Needed: the piece between a motor shaft and its ring of magnets, in a mower's 4,600 rpm blade motor.

- Shaft: steel, seat 28.05 mm diameter and 26 mm long, ending below on a 32 mm collar. That collar is the datum.
- Magnet ring: 98 mm bore, 24 mm long, 110.8 mm outside. It is bonded on, and must stand from 2 to 26 mm above the datum.
- A bearing begins 32 mm above the datum.
- Torque: 2.6 N m steady, 7.5 N m peak, with sudden stops when the blade hits something.
- The motor runs hot, perhaps 100 degrees above a cold start.
- 3,000 a year.

A plain press fit can carry this torque, so no key is needed. The hub's 28 mm bore is 0.05 mm under the shaft. Over 26 mm of length that grips with several hundred N m, far above the 7.5 N m peak, and it leaves plenty for a blade strike.

The hub is steel because it must grow with the shaft. In aluminium, 100 degrees would open the bore by about 0.03 mm more than the shaft and take most of the fit away. C45 bar turns cleanly.

Outside it is 97.96 mm, which leaves a thin film for the adhesive under the magnet ring. A flange 2 mm thick and 102 mm across stops the ring at the right height. I leave the body solid. It weighs about 1.4 kg, but it needs only turning and boring.

The part in FreeCAD (millimetres):

```python
"""Spindle rotor hub. z points up, and the shaft's collar, the datum, lies at z = 8."""

import FreeCAD as App
import Part
from FreeCAD import Vector

SPINDLE_STACK = 20
SPINDLE_ROTOR_BORE = 98
SPINDLE_STATOR_Z = 12


def stepped_shaft(start, steps, bore=0, edge=0.5):
    """Half the section of a shaft or sleeve from z = start through steps (d, z at its end), with broken edges. A third size is the d that a step tapers to."""
    profile, z = [(bore / 2 + edge, start)] if bore else [(0, start)], start
    for k, (d, end, *taper) in enumerate(steps):
        tip = taper[0] if taper else d
        rises = k == 0 or steps[k - 1][0] < d - 4 * edge
        falls = k == len(steps) - 1 or steps[k + 1][0] < tip - 4 * edge
        profile += [(d / 2 - edge, z), (d / 2, z + edge)] if rises else [] if taper else [(d / 2, z)]
        profile += [(tip / 2, end - edge), (tip / 2 - edge, end)] if falls else [(tip / 2, end)]
        z = end
    return profile + ([(bore / 2 + edge, z), (bore / 2, z - edge), (bore / 2, start + edge)] if bore else [(0, z)])


SPINDLE_ROTOR_HUB = stepped_shaft(SPINDLE_STATOR_Z - 4, [(SPINDLE_ROTOR_BORE + 4, SPINDLE_STATOR_Z - 2), (SPINDLE_ROTOR_BORE - 0.04, SPINDLE_STATOR_Z + SPINDLE_STACK + 2)], 28)

profile = [Vector(x, 0, z) for x, z in SPINDLE_ROTOR_HUB]
face = Part.Face(Part.makePolygon(profile + profile[:1]))

result = face.revolve(Vector(0, 0, 0), Vector(0, 0, 1), 360)
Part.show(result)
```
